This wheel turns a robot finger at its knuckle, through 90°. Datum: the knuckle axis, with "up" toward the fingertip and the finger straight. The hardened steel worm stands 8.5 mm behind the axis: single start, right-handed, module 0.5, 25° pressure angle, 5.96 mm pitch diameter. The ratio is 22:1. The wheel sits in a slot of the finger's cast tongue, 4.7 mm wide, closed 4 mm above the axis; the tongue's front face is 4.4 mm before the axis. Two bushes of 4 mm outside diameter reach 0.9 mm into the wheel from either side. Two 1.5 mm pins cross the tongue 2.3 mm above the axis, 2.55 mm before and behind it. A full grip puts 2.9 N m on the joint, and the finger must hold that without power. Greased, in an open joint indoors; 8,000 a year.

At the pitch radius of 5.52 mm, 2.9 N m is 525 N, and at times one tooth carries it all. Over 4 mm of face the root sees about 525 / (3.14 x 0.5 x 4 x 0.150) = 560 MPa. Phosphor bronze yields near 350, so the wheel is hobbed from 16MnCr5 and case-hardened. Thin brass plate protects the flanks while they run in.

The wheel is 4.5 mm wide for the 4.7 mm slot. Its rim is throated to a 3 mm radius, so that the teeth wrap round the worm. The finger uses only a quarter of the teeth. One flat, 3.9 mm above the axis, clears the slot's end, and another, 4.2 mm in front, keeps the wheel behind the tongue's face.

The 3.99 mm bore is centred by the bushes. The pins carry the torque at 3.43 mm radius: 2.9 / (2 x 0.00343) = 423 N each.

The part in CadQuery (millimetres):

```python
"""Worm wheel. A finger's wheel. The tongue's bushes centre it, and two pins carry its torque.
Origin on the knuckle axis, in the middle of the wheel's width: x to the back, toward the worm, y up, toward the fingertip, z along the axis."""

import math
import cadquery as cq

SIDES = (-1, 1)
TIGHT = 0.02
SHAFT_D = 3
BUSH_WALL = 0.5
WHEEL_MODULE, WHEEL_TEETH, WHEEL_W, HELIX, WORM_ANGLE = 0.5, 22, 4.5, 4.8, 25
WHEEL_R = 6.1
WHEEL_BEVEL = 0.15
WHEEL_FLAT = 3.9
WHEEL_FRONT = 4.2
THROAT_R, THROAT_W, HOB_OVERSIZE, HOB_TOOTH, HOB_ADDENDUM = 3, 3, 0.2, 0.78, 0.6  # the hob's full-round tip gives the roots their radius
WHEEL_PINS, WHEEL_PIN_D = [(-2.55, 2.3), (2.55, 2.3)], 1.5
WORM_Y = 8.5
WHEEL_PITCH_D = WHEEL_MODULE * WHEEL_TEETH / math.cos(math.radians(HELIX))
THROAT_D = WHEEL_PITCH_D + 2 * WHEEL_MODULE
WORM_PITCH_D, WORM_LEAD = 2 * WORM_Y - WHEEL_PITCH_D, math.pi * WHEEL_PITCH_D / WHEEL_TEETH
HOB_R = (WORM_PITCH_D + HOB_OVERSIZE) / 2


def turned(point, degrees):
    a = math.radians(degrees)
    return point[0] * math.cos(a) - point[1] * math.sin(a), point[0] * math.sin(a) + point[1] * math.cos(a)


SHAFT_LEAD = 0.15


def hobbed_gap(z):
    """The gap on +X that a hob of the worm's shape, with a rounded tip, generates in a wheel at height z."""
    angle, twist = math.radians(WORM_ANGLE), HOB_R * WORM_LEAD / math.pi / WORM_PITCH_D
    tip_r = (HOB_TOOTH / 2 - HOB_ADDENDUM * math.tan(angle)) / math.tan(math.pi / 4 - angle / 2)
    tip, flank_end = (math.sqrt((HOB_R + HOB_ADDENDUM - less_by) ** 2 - z**2) for less_by in (0, tip_r * (1 - math.sin(angle))))

    def touch(reach, side):
        r, height = math.hypot(reach, z), HOB_R - reach
        along = side * (HOB_TOOTH / 2 - (r - HOB_R) * math.tan(angle)) + twist * math.atan2(z, reach)
        rolled = -height / (side * math.tan(angle) * reach / r + twist * z / r**2) if side else 0
        return cq.Vector(*turned((WHEEL_PITCH_D / 2 + height, rolled), math.degrees(2 * (along - rolled) / WHEEL_PITCH_D)), z)

    a, b = (
        cq.Edge.makeSpline([touch(flank_end + (HOB_R - 0.8 - flank_end) * k / 4, s) for k in range(5)], parameters=list(range(5)))
        for s in SIDES
    )
    return cq.Wire.assembleEdges([
        a,
        cq.Edge.makeLine(a.endPoint(), b.endPoint()),
        b,
        cq.Edge.makeThreePointArc(b.startPoint(), touch(tip, 0), a.startPoint()),
    ])


def toothed_wheel():
    """Hobbed by radial infeed: over the throat's width the flanks touch the worm along a line. Toward the faces they are eased, which draws the grease in."""
    throat, out = [hobbed_gap(THROAT_W * k / 6) for k in range(-3, 4)], WHEEL_W / 2 + 0.01
    twist = math.degrees(out * math.tan(math.radians(HELIX)) * 2 / WHEEL_PITCH_D)
    ends = [
        cq.Solid.makeLoft([gap, throat[3].moved(cq.Location(cq.Vector(0, 0, s * out), cq.Vector(0, 0, 1), s * twist))], True)
        for gap, s in zip(throat[::6], SIDES)
    ]
    cut = cq.Solid.makeLoft(throat).fuse(*ends)
    gaps = [cut.rotate(cq.Vector(0, 0, 0), cq.Vector(0, 0, 1), k * 360 / WHEEL_TEETH) for k in range(WHEEL_TEETH)]
    blank = (
        cq.Workplane("XY")
        .cylinder(WHEEL_W, WHEEL_R)
        .edges("%CIRCLE")
        .chamfer(WHEEL_BEVEL)
        .cut(cq.Workplane(obj=cq.Solid.makeTorus(THROAT_D / 2 + THROAT_R, THROAT_R)))
    )
    return cq.Workplane(obj=blank.val().cut(*gaps))


WHEEL_BORE = SHAFT_D + 2 * BUSH_WALL - TIGHT / 2

envelope = (
    cq.Workplane("XY")
    .box(2 * WHEEL_R, 2 * WHEEL_R, 2 * WHEEL_W, centered=(False, False, True))
    .translate((-WHEEL_FRONT, WHEEL_FLAT - 2 * WHEEL_R, 0))
)

wheel = (
    toothed_wheel()
    .intersect(envelope)
    .cut(cq.Workplane("XY").circle(WHEEL_BORE / 2).extrude(WHEEL_W, both=True))
    .edges("%CIRCLE")
    .filter(lambda e: abs(e.radius() - WHEEL_BORE / 2) < 1e-4)
    .chamfer(SHAFT_LEAD)
    .cut(cq.Workplane("XY").pushPoints(WHEEL_PINS).circle(WHEEL_PIN_D / 2).extrude(WHEEL_W, both=True))
)

result = wheel
```
